A cleaning robot of about 350 g pulls itself along on two small wheels, and needs a tyre for them.

The tyre fits a nylon rim of 17.2 mm diameter, tapering to 17.05 at its outer side. The seat is 6 mm wide, with an 18.8 mm flange on the inner side and nothing but a bevel on the outer side. The axle runs 11 mm above the floor.

What it must do:
- carry 0.75 N and pull with up to 0.6 N on dry tile, wood or laminate;
- keep some grip on dusty or slightly damp floors;
- stay on the rim without glue, also when it is dragged sideways as the wheels swivel;
- leave no sharp edge to catch on tile joints.

400,000 a year, two per robot.

To pull 0.6 N under 0.75 N the tyre needs a friction of 0.8. Natural rubber can give that on a dry floor; hard plastic would not. At this volume it is pressed in a multi-cavity mould.

On the rim the outside must measure 22 mm, twice the axle's height. Rubber keeps its volume as it stretches, so a tyre moulded at 22 mm would grow to about 22.4, and the axle would run 0.2 mm too high. The outside is therefore moulded at 21.6 mm, and grows to 22.0 on the rim. The bore is 16.6 mm, 0.6 under the rim, so the tyre is stretched by 3.6 % and grips without glue. It is 6 mm wide and fills the seat beside the flange. The rubber is 2.5 mm thick, enough to stay round when it is pushed on.

Twenty cross grooves, 1.1 mm wide and 0.6 deep, give dust and water somewhere to go, with about 2.3 mm of tread between them. They leave 1.9 mm of rubber underneath. Both shoulders are rounded by 0.9 mm, so the tyre can scrub sideways and cross tile joints without catching. The mould parts round the middle of the tread.

The model, in CadQuery:

```python
"""Tyre, with the axle along z: the wheel's inner face is at z = 0, and its flange ends at z = 1, where the tyre begins."""

import cadquery as cq

WALL = 1.0
WHEEL_D = 22
TYRE_D = WHEEL_D - 0.4  # as moulded; stretched over the rim, it grows to WHEEL_D
WHEEL_W = 7
WHEEL_RIM_D = 17.2
TREADS = 20

tyre = (
    cq.Workplane("XY", origin=(0, 0, WALL))
    .circle(TYRE_D / 2)
    .extrude(WHEEL_W - WALL)
    .edges("%CIRCLE")
    .fillet(0.9)
)

grooves = (
    cq.Workplane("XY")
    .polarArray(TYRE_D / 2, 180 / TREADS, 360, TREADS)
    .rect(1.2, 1.1)
    .extrude(1.5 * WHEEL_W, both=True)
)
tyre = tyre.cut(grooves)

bore = cq.Workplane("XY").circle((WHEEL_RIM_D - 0.6) / 2).extrude(2 * WHEEL_W)  # stretched over the rim
result = tyre.cut(bore)
```
